- Middle of the link that sets a rotor blade's pitch. It spins with the rotor at 1,250 rpm, and its force reverses every turn.
- At each end sits a bought rod end: M3 stud 5 mm long, shoulder 6.5 mm across and 10 mm from the centre of its ball.
- With the blade at its normal 4°, the balls are 47.6 mm apart.
- The blade resists with up to 3 N m, on an arm of 28 mm.
- Mechanics must be able to trim one blade's pitch against the other.
- Outdoors, with rain and dust. 240 a year.

The force is 3 N m / 28 mm = 107 N, pushing and pulling. That is little, so the simplest shape wins: drawn 7075 bar, faced to length, tapped at both ends and anodised.

The length follows from the balls: 47.6 less two shoulders of 10 mm gives 27.6 mm. I take 6.5 mm for the diameter, flush with the rod ends' shoulders. Around an M3 thread that leaves 26 mm² of metal, so the stress is about 4 MPa. The thread decides the diameter, not the force.

Each end has 7 mm of full thread for a 5 mm stud, so the stud never bottoms before its shoulder seats. For trimming, a rod end is backed out by half turns, which keeps the eyes in line, and set again with threadlocker. Each half turn adds 0.25 mm, or about 0.5° of pitch.

CAD program (CadQuery, mm):

```python
"""Pitch rod."""

import math
import cadquery as cq

SWASH_Z = 406
PITCH_FOOT_R = 20
SHANK = 10
HUB_Z, CONE, PITCH = 451, 3, 4
PITCH_R = 28
THREAD_D, THREAD_DEPTH, THREAD_PITCH = 3, 7, 0.5
EDGE = 0.3

ARM = cq.Location((0, 0, HUB_Z)) * cq.Location((0, 0, 0), (0, 1, 0), -CONE)
GRIP = ARM * cq.Location((0, 0, 0), (1, 0, 0), -PITCH)
PITCH_BALL = cq.Vector((GRIP * cq.Location((0, -PITCH_R, 0))).toTuple()[0])
PITCH_FOOT = cq.Vector(0, -PITCH_FOOT_R, SWASH_Z)
ROD_D = 6.5
PITCH_ROD_L = math.floor(((PITCH_BALL - PITCH_FOOT).Length - 2 * SHANK) * 10) / 10

length = PITCH_ROD_L

rod = (
    cq.Workplane("XY")
    .circle(ROD_D / 2)
    .extrude(length)
    .faces("<Z or >Z")
    .edges()
    .chamfer(EDGE)
)

# A tapped hole in each end, with its deeper pilot
for end in ("<Z", ">Z"):
    rod = rod.faces(end).workplane().hole(THREAD_D, THREAD_DEPTH)
    rod = rod.faces(end).workplane().hole(THREAD_D - THREAD_PITCH, THREAD_DEPTH + 3 * THREAD_PITCH)

result = rod
```
